In a pipette's shaft a small flanged seal must be held on its seat while a Ø0.5 piston slides through it. This piece passes a spring's force down to the seal. Heights are from the seal's top face, which is Ø5 with a Ø1.6 mouth. The spring, Ø8.4 outside and Ø7.2 inside, stands at 35.7 and presses with 2.5 to 5.9 N. The shaft's bore is Ø5.3 at the seal, Ø5.9 at 25.7 and at least Ø9.4 from 27.7 up. The piston hangs from a tapered stem, which comes down to 4.5 at its lowest; it is Ø2.9 at its end and Ø3.7 where it passes 37.7. At assembly the piston's sharp point, Ø0.2, has to find its way through this piece unseen. The piston runs dry, and 20,000 pieces are needed a year.

The spring is wider than the bore at the seal, so the piece is a long tube with a flange on top. The tube is Ø5.1 at the seal and widens to Ø5.8, which follows the shaft's bore and drafts the mould. The flange is Ø9 and 1.5 mm thick, and a Ø6.9 spigot above it centres the spring.

Inside, the bore starts at Ø3.1 and widens to Ø3.9, so it clears the tapered stem and leaves walls of about 1 mm. At the bottom it closes in a funnel, 2 mm high, to a Ø1 hole. The funnel leads the piston's point to the hole, which leaves 0.25 mm all round the piston.

Loads are only a few newtons. Acetal is stiff enough, and it slides well if the stem touches it. It is moulded with one long core, and gated on a flat 0.4 mm deep in the flange's edge, so that the scar can't rub in the shaft.

CAD program (CadQuery, mm):

```python
"""Seal retainer. Its floor is a funnel that leads the piston into the seal."""

from math import radians, tan
import cadquery as cq

DRAFT = 0.6
SLOPE = tan(radians(DRAFT))
GATE_FLAT = 0.4
SEAL_D = 5
RETAINER_L, RETAINER_D, RETAINER_T, RETAINER_HOLE, FUNNEL_L, SPIGOT_D, SPIGOT_L = 35.7, 9, 1.5, 1, 2.5, 6.9, 2
PISTON_STEM = (3.9, 2.9)


def turned(*profile):
    """A solid of revolution about z from (radius, z) corners."""
    return cq.Workplane("XZ").polyline(profile).close().revolve(360, (0, 0, 0), (0, 1, 0))


def gate_flat(d):
    """The plane of a flat on the +x side of a flange, facing the axis."""
    return cq.Plane(origin=(d / 2 - GATE_FLAT, 0, 0), xDir=(0, 1, 0), normal=(-1, 0, 0))


under, top = RETAINER_L - RETAINER_T, RETAINER_L + SPIGOT_L
retainer = turned(
    (RETAINER_HOLE / 2, 0),
    (SEAL_D / 2 + 0.05, 0),
    (SEAL_D / 2 + 0.05 + under * SLOPE, under),
    (RETAINER_D / 2, under),
    (RETAINER_D / 2, RETAINER_L),
    (SPIGOT_D / 2, RETAINER_L),
    (SPIGOT_D / 2, top),
    (PISTON_STEM[1] / 2 + 0.1 + top * SLOPE, top),
    (PISTON_STEM[1] / 2 + 0.1, FUNNEL_L),
    (RETAINER_HOLE / 2, 0.5),
)
retainer = retainer.cut(
    cq.Workplane(gate_flat(RETAINER_D)).rect(2 * RETAINER_D, 3 * top).extrude(-RETAINER_D)
)

result = retainer
```
